Between the waist and the eave of an engine hood, the sides lean inward 35 degrees from vertical. One short strut is needed at the left rear corner.

- Below it: the waist rail, 30 mm wide, with a level top. The leaning side plane starts at this rail's outer top edge.
- Also below it: the rear cross rail, 30 mm square, which butts against the waist rail's inner side. Its top is level with the waist rail's, and its rear is flush with the hood's rear face.
- Above it: the eave rail, 30 mm square, turned to lie in the same plane. Its lower face is 235 mm up the slope, measured 15 mm ahead of the hood's rear face, and falls 10.9 degrees toward the front.
- Next strut: begins 30 mm ahead of the hood's rear face.
- The outside must be flush with the side plane, and the rear flush with the hood's rear face, where mesh is fixed.

Branches push its top sideways with 0.5 kN. Outdoor use; 12 a year.

The next strut leaves exactly 30 mm, and flush outer faces suit a square section, so this is 30 x 30 x 2 tube in mild steel S235.

Its top stands 184 mm above the waist rail. A sideways push of 0.5 kN makes 92 N m at the foot, and with a section modulus of about 1,820 mm³ that is 51 MPa.

The two ends are cut in different planes. The foot is cut 35 degrees off square to stand on the level waist rail. The head is cut 10.9 degrees off square along the hood, to meet the falling eave rail. On its axis the piece is 225 mm long.

The slanting foot is 30 / cos 35 = 36.6 mm wide, so with the outside flush it overhangs the waist rail by 6.6 mm on the inside. There the strut's inner wall stands on the rear cross rail, and is welded to that rail's top. The strut is painted with the hood.

The part in build123d (millimetres):

```python
"""Left rear rafter, drawn upright: z runs up its axis from the middle of its foot, x points ahead, y out of the hood's leaning side."""

import math
from build123d import *

UP = (0, 0, 1)
AHEAD = (1, 0, 0)
SIDES = (-1, 1)  # right, left


def sin(angle):
    return math.sin(math.radians(angle))


def cos(angle):
    return math.cos(math.radians(angle))


def tan(angle):
    return math.tan(math.radians(angle))


def box_tube(w, h, wall):
    return {"type": "box", "w": w, "h": h, "wall": wall, "r": 2 * wall}


class Member:
    """A length of stock from a to b, its width across; start and end are the normals of cuts that aren't square."""

    def __init__(self, section, a, b, across, start=None, end=None):
        way = (Vector(b) - Vector(a)).normalized()
        plane = Plane(a, x_dir=Vector(across) - way * way.dot(Vector(across)), z_dir=way)
        self.section, self.length, self.place = section, (Vector(b) - Vector(a)).length, Location(plane)
        local = [Vector(*(Vector(n or way).dot(axis) for axis in (plane.x_dir, plane.y_dir, way))) for n in (start, end)]
        self.cuts = [n / n.Z for n in local]


HOOD_REAR, HOOD_MIDDLE, HOOD_FRONT, HOOD_Y = 940, 1285, 1690, 430
WAIST_Z = 1060
LEAN = 35
ROOF_Z = 1280
ROOF_FALL = 9
BAR = 30
HOOD_TUBE = box_tube(BAR, BAR, 2)
HOOP_X = (HOOD_REAR + BAR / 2, HOOD_MIDDLE, HOOD_FRONT - BAR / 2)
SECOND_X = HOOP_X[0] + BAR  # the rear hoop's sides are doubled
RAIL_RISE = math.degrees(math.atan(tan(ROOF_FALL) / cos(LEAN)))


def roof_z(x, down=0):
    return ROOF_Z - (x - HOOD_REAR) * tan(ROOF_FALL) - down / cos(ROOF_FALL)


def eave(x, down=0):
    """How far the leaning side reaches up from the waist."""
    return (roof_z(x) - WAIST_Z) / cos(LEAN) - down / cos(RAIL_RISE)


def leaning(s, x, up, inset=BAR / 2):
    return x, s * (HOOD_Y - up * sin(LEAN) - inset * cos(LEAN)), WAIST_Z + up * cos(LEAN) - inset * sin(LEAN)


def rafter(s, x):
    return Member(HOOD_TUBE, leaning(s, x, BAR / 2 * tan(LEAN)), leaning(s, x, eave(x, BAR)), AHEAD, UP, (tan(RAIL_RISE), -s * sin(LEAN), cos(LEAN)))


RAFTER = {s: [rafter(s, x) for x in (*HOOP_X, SECOND_X)] for s in SIDES}


def bores(d, places, depth):
    """Holes in the part that is open, each going down from its place."""
    with Locations(*places):
        Cylinder(d / 2, depth, align=(Align.CENTER, Align.CENTER, Align.MAX), mode=Mode.SUBTRACT)


def stock_face(section):
    with BuildSketch() as face:
        kind, wall = section["type"], section.get("wall")
        if kind == "box":
            RectangleRounded(section["w"], section["h"], section["r"])
            RectangleRounded(section["w"] - 2 * wall, section["h"] - 2 * wall, section["r"] - wall, mode=Mode.SUBTRACT)
        elif kind == "channel":
            Rectangle(section["w"], section["h"], align=(Align.CENTER, Align.MIN))
            with Locations((0, wall)):
                Rectangle(section["w"] - 2 * wall, section["h"], align=(Align.CENTER, Align.MIN), mode=Mode.SUBTRACT)
        else:
            Circle(section["d"] / 2)
            if wall:
                Circle(section["d"] / 2 - wall, mode=Mode.SUBTRACT)
    return face.sketch


member = RAFTER[1][0]
d = 0
holes = ()
depth = 0

with BuildPart() as bar:
    extrude(stock_face(member.section), member.length + 200, UP, both=True)
    split(bisect_by=Plane((0, 0, 0), z_dir=member.cuts[0]), keep=Keep.TOP)
    split(bisect_by=Plane((0, 0, member.length), z_dir=member.cuts[1]), keep=Keep.BOTTOM)
    if holes:
        bores(d, holes, depth)

result = bar.part
```
